The upper end of a cable chain has to be held above the tail of a travelling carriage. All positions are from the centre of the carriage's mounting pad, at its face.

- Pad: 80 mm along the travel, 250 mm across, free for tapped holes.
- Chain end: 310 mm wide, underside 288.4 mm above the pad, hinge 173 mm behind and 327 mm above. Its four M6 screws come from above, 88 and 118 mm behind, 146 mm to each side.
- Four cables, 5 to 18 mm thick, leave the chain 38 to 112 mm to the drive side and turn straight down 85 mm behind the pad's centre. They need a free way and places to be tied.
- A fifth cable, 11 mm thick, leaves the chain 95 mm to the other side and goes forward, down and up again to the motor. Up to four lines of the carried robot, 7 to 28 mm thick, leave it between 118 mm to that side and 8 mm to the drive side and go forward to the robot's base. These need places to be tied too.
- Load at the hinge: 200 N down and 200 N along the travel, either way.
- Oil mist; 200 a year.

One C-shaped plate does the job: a foot on the pad, an upright 154 mm wide, and a shelf that reaches back under the chain. Two bends replace any welding. It is laser cut from 6.35 mm S235, bent with an 8 mm inside radius and powder coated.

The weakest section is the upright's lower row of tie holes, 90 mm above the pad. The pull along the travel gives 47 N m there and the weight 42 N m. With five 10 mm holes taken off, 104 mm of width remains, and the stress is 127 MPa.

The shelf widens to 320 mm to carry the chain's screws, which thread straight into the plate. A window of 58 × 108 mm lets the four cables drop through. Ten tie holes in the upright hold the fifth cable and the robot's lines. The four cables drop 117 mm behind the upright, out of reach of those holes, so the shelf has four 10 mm holes of its own, 14 mm ahead of the window and one in line with each cable. Each tie passes through its hole and the window, and draws the cable against the window's front edge. A sharp edge would chafe the cables there, so the window's edges are milled to a radius of 2 mm before the plate is bent. Four M10 screws hold the foot, all behind the upright, where a key reaches them.

The part in build123d (millimetres):

```python
"""Chain tower. The origin is on the floor below the robot's axis, x points ahead and y to the drive side; the centre of the pad's face is at (-692.5, 0, 372)."""

import math
from collections import namedtuple
from build123d import *

PITCH = {5: 0.8, 6: 1, 8: 1.25, 10: 1.5, 12: 1.75, 14: 2, 16: 2, 20: 2.5, 24: 3, 33: 2}  # ISO 261; M33 is fine
CLEAR = {6: 6.6, 8: 9, 10: 11}  # ISO 273, medium
LEAD = 0.5  # lead-in of tapped and reamed holes
RUN_OUT = 2.5  # pitches drilled beyond a blind thread
Holes = namedtuple("Holes", "name kind d depth at through out lead point", defaults=(False, (0, 0, 1), None, 140))
UP = (0, 0, 1)
DOWN = (0, 0, -1)
AHEAD = (1, 0, 0)


def polar(r, angle, centre=(0, 0)):
    return centre[0] + r * math.cos(math.radians(angle)), centre[1] + r * math.sin(math.radians(angle))


def grid(xs, ys, z):
    return [(x, y, z) for y in ys for x in xs]


def both(value):
    return -value, value


TROUGH_Z = 150
LINK_PITCH = 90
LINK_H = 78
LINK_TURN, LOWER_LINKS, LOOP_HINGES, LINKS = 20, 27, 9, 38
CHAIN_X, CHAIN_Z = 2105, TROUGH_Z + LINK_H / 2
MOVING_END_SCREWS = (55, 85)
MOVING_END_SCREW_Y = 146
SHELF_Z = TROUGH_Z + LINK_PITCH / math.tan(math.radians(LINK_TURN / 2))
CARRIAGE_X = 810
TOWER_X = -657
TOWER_HALF = 77
TOWER_T = 6.35
TOWER_R = 8
TOWER_SEAT_Z = 372
TOWER_FOOT = 73
TOWER_SCREWS = grid((-715, -688), both(55), TOWER_SEAT_Z)
TIE_HOLE, TIE_HOLES = 10, [(y, z) for z in (462, 492) for y in (-62, -4, 18, 40, 62)]
SHELF_X, SHELF_HALF, SHELF_R = (-860, -672), 160, 3
SHELF_TIE_X, SHELF_TIE_Y = -750, (38, 62, 88, 112)  # one hole in line with each cable that drops through the window
CABLE_WINDOW = (-822, -764, 20, 128)  # through the shelf
WINDOW_EDGE_R = 2  # the ties draw the cables against the window's front edge
TOWER_LINE = [(TOWER_X - TOWER_FOOT, TOWER_SEAT_Z + TOWER_T / 2), (TOWER_X, TOWER_SEAT_Z + TOWER_T / 2), (TOWER_X, SHELF_Z - TOWER_T / 2), (SHELF_X[0], SHELF_Z - TOWER_T / 2)]


def chain_pins(rolled=0):
    """Each hinge of the chain from the fixed end on, its loop rolled on by so many links: x, z and the angle of the link that follows."""
    pins, x, z = [], CHAIN_X, CHAIN_Z
    for k in range(LINKS + 1):
        angle = LINK_TURN * min(max(k + 1 + rolled - LOWER_LINKS, 0), LOOP_HINGES)
        pins.append((x, z, angle))
        x, z = polar(LINK_PITCH, 180 - angle, (x, z))
    return pins


CHAIN_PINS = chain_pins()
SHELF_HOLES = Holes("chain end screws", "tap", 6, TOWER_T, grid([CHAIN_PINS[-1][0] - CARRIAGE_X + x for x in MOVING_END_SCREWS], both(MOVING_END_SCREW_Y), SHELF_Z), True, lead=0)


def rounded(corners):
    """For each corner (u, v, radius) of a closed outline: where its arc begins, its middle, its end, and its radius, + turning left."""
    points, arcs = [Vector(*c[:2]) for c in corners], []
    for k, (corner, p) in enumerate(zip(corners, points)):
        r = corner[2] if len(corner) > 2 else 0
        a, b = (points[k - 1] - p).normalized(), (points[(k + 1) % len(points)] - p).normalized()
        if not r:
            arcs.append((p, p, p, 0))
            continue
        half = math.acos(a.dot(b)) / 2
        middle = p + (a + b).normalized() * (r / math.sin(half) - r)
        arcs.append((p + a * (r / math.tan(half)), middle, p + b * (r / math.tan(half)), math.copysign(r, b.cross(a).Z)))
    return arcs


def counter_clockwise(corners):
    area = sum(a[0] * b[1] - b[0] * a[1] for a, b in zip(corners, corners[1:] + corners[:1]))
    return corners if area > 0 else corners[::-1]


def outline(plane, corners):
    arcs = rounded(counter_clockwise(corners))
    with BuildSketch(plane) as sketch:
        with BuildLine():
            for before, (start, middle, end, r) in zip(arcs[-1:] + arcs, arcs):
                if (start - before[2]).length > 1e-6:
                    Line(before[2], start)
                if r:
                    ThreePointArc(start, middle, end)
        make_face()
    return sketch.sketch


def box_corners(u0, u1, v0, v1, r=0):
    return [(u0, v0, r), (u1, v0, r), (u1, v1, r), (u0, v1, r)]


def level(z):
    return Plane.XY.offset(z)


def side_view(y):
    """Sketch plane of x and z."""
    return Plane.XZ.offset(-y)


def slab(x0, x1, y0, y1, z0, z1, r=0, mode=Mode.ADD):
    extrude(outline(level(z0), box_corners(x0, x1, y0, y1, r)), z1 - z0, dir=UP, mode=mode)


def strip(plane, line, t, r):
    """The section of a sheet, bent with inside radius r, about its middle line."""
    points, left, right = [Vector(*p) for p in line], [], []
    ways = [(b - a).normalized() for a, b in zip(points, points[1:])]
    for p, a, b in zip(points, ways[:1] + ways, ways + ways[-1:]):
        shift, turn = Vector(-a.Y - b.Y, a.X + b.X) * (t / 2 / (1 + a.dot(b))), a.cross(b).Z
        radii = (0, 0) if abs(turn) < 1e-9 else (r, r + t) if turn > 0 else (r + t, r)
        left.append(((p + shift).X, (p + shift).Y, radii[0]))
        right.append(((p - shift).X, (p - shift).Y, radii[1]))
    return outline(plane, right + left[::-1])


def chamfered(section):
    """The corners (radius, z) of a turned section with its chamfers."""
    points, result = [Vector(c[0] / 2, c[1]) for c in section], []
    for k, (corner, p) in enumerate(zip(section, points)):
        ends = [p + (q - p).normalized() * corner[2] for q in (points[k - 1], points[(k + 1) % len(points)])] if len(corner) > 2 else [p]
        result += [(e.X, e.Y) for e in ends]
    return result


def turned(section, mode=Mode.ADD):
    revolve(outline(Plane.XZ, chamfered(section)), Axis.Z, mode=mode)


def rod(d, start, way, length, mode=Mode.ADD):
    with BuildSketch(Plane(start, z_dir=way)) as end:
        Circle(d / 2)
    extrude(end.sketch, length, mode=mode)


def pilot(holes):
    """Diameter and depth of the drilled hole under a thread or reamed seat."""
    if holes.kind == "tap":
        return round(holes.d - PITCH[holes.d], 1), holes.depth + RUN_OUT * PITCH[holes.d]
    return (round(holes.d) - (0.2 if holes.d < 13 else 0.5), holes.depth + 0.6 * (holes.point == 140)) if holes.kind == "ream" else (holes.d, holes.depth)


def lead_in(holes):
    return LEAD * (holes.kind in ("tap", "ream")) if holes.lead is None else holes.lead


def hole_shape(holes):
    (d, depth), lead = pilot(holes), lead_in(holes)
    section = [(0, 0), (holes.d + 2 * lead, 0)] + [(holes.d, -lead)] * bool(lead) + [(holes.d, -holes.depth)]
    if holes.through or holes.kind == "flat":
        section += [(0, -holes.depth)]
    else:
        section += [(d, -holes.depth)] * (d < holes.d) + [(d, -depth)] * (depth > holes.depth) + [(0, -depth - d / 2 / math.tan(math.radians(holes.point / 2)))]
    with BuildPart() as shape:
        turned(section)
    return shape.part


def drill(table):
    shapes = [hole_shape(holes) for holes in table]
    add([shape.moved(Plane(at, z_dir=holes.out).location) for holes, shape in zip(table, shapes) for at in holes.at], mode=Mode.SUBTRACT)


with BuildPart() as tower:
    extrude(strip(side_view(0), TOWER_LINE, TOWER_T, TOWER_R), TOWER_HALF, both=True)
    slab(*SHELF_X, *both(SHELF_HALF), SHELF_Z - TOWER_T, SHELF_Z, r=SHELF_R)
    slab(*CABLE_WINDOW, SHELF_Z - TOWER_T, SHELF_Z, r=2 * SHELF_R, mode=Mode.SUBTRACT)
    window_front = tower.edges().filter_by(Axis.Y).filter_by_position(Axis.X, CABLE_WINDOW[1] - 1, CABLE_WINDOW[1] + 1)
    fillet(window_front, WINDOW_EDGE_R)  # it runs on round the whole window
    for y, z in TIE_HOLES:
        rod(TIE_HOLE, (TOWER_X - TOWER_T, y, z), AHEAD, 2 * TOWER_T, Mode.SUBTRACT)
    for y in SHELF_TIE_Y:
        rod(TIE_HOLE, (SHELF_TIE_X, y, SHELF_Z), DOWN, TOWER_T, Mode.SUBTRACT)
    for at in TOWER_SCREWS:
        rod(CLEAR[10], at, UP, TOWER_T, Mode.SUBTRACT)
    drill([SHELF_HOLES])

result = tower.part
```
